When a loaded cabinet is pushed from the front, its legs try to fold backwards, and a rail between front and rear leg has to stop them. The legs' facing sides are 355 mm apart and 38 mm wide. Each has an upright, round-ended mortise in its middle, 46.2 mm high, 12.2 wide and 25 deep, centred 262 mm above the floor. A foot drags with 181 N, which puts 47 Nm on each joint. From that centre there is room for 48 mm upwards, to the rails under the carcass, and 55 mm downwards, where a mop must pass. Two a cabinet make 400 a year.

The joint decides this piece. A tenon 46 × 12 mm with rounded ends has a modulus of about 3,600 mm³, so 47 Nm gives 13 MPa. Oak breaks at about 90, which leaves plenty even if a caught foot doubles the load.

I make the rail from solid oak with the grain lengthwise, 56 mm high and 20 thick. That gives the tenon shoulders of 5 mm above and below and 4 mm on each side, which seat on the leg and cover the mortise. The height goes where the bending is, and the rail stays inside the room above and below.

The tenons are rounded on the router to match the mortises, so nobody has to square any corners. They are 24 mm long, leaving 1 mm for glue. The long edges are rounded to 6 mm.

CAD program (CadQuery, mm):

```python
"""Cross rail, lying on its side: length along X, height along Y, thickness along Z.

The origin is the rail's middle, level with the mortises' centres.
"""

import cadquery as cq

RAIL_T = 30
ROUND = 6
LEG_Y = (15, 400)
CROSS_H = 56
CROSS_T = 20
CROSS_L = LEG_Y[1] - LEG_Y[0] - RAIL_T
TENON_T = 12
CROSS_TENON_W = 46
CROSS_TENON_L = 24

rail = cq.Workplane("XY").box(CROSS_L, CROSS_H, CROSS_T).edges("|X").fillet(ROUND)

# tenons, rounded to their mortises
tenons = (
    cq.Workplane("YZ")
    .workplane(offset=-(CROSS_L / 2 + CROSS_TENON_L))
    .slot2D(CROSS_TENON_W, TENON_T)
    .extrude(CROSS_L + 2 * CROSS_TENON_L)
)

result = rail.union(tenons)
```
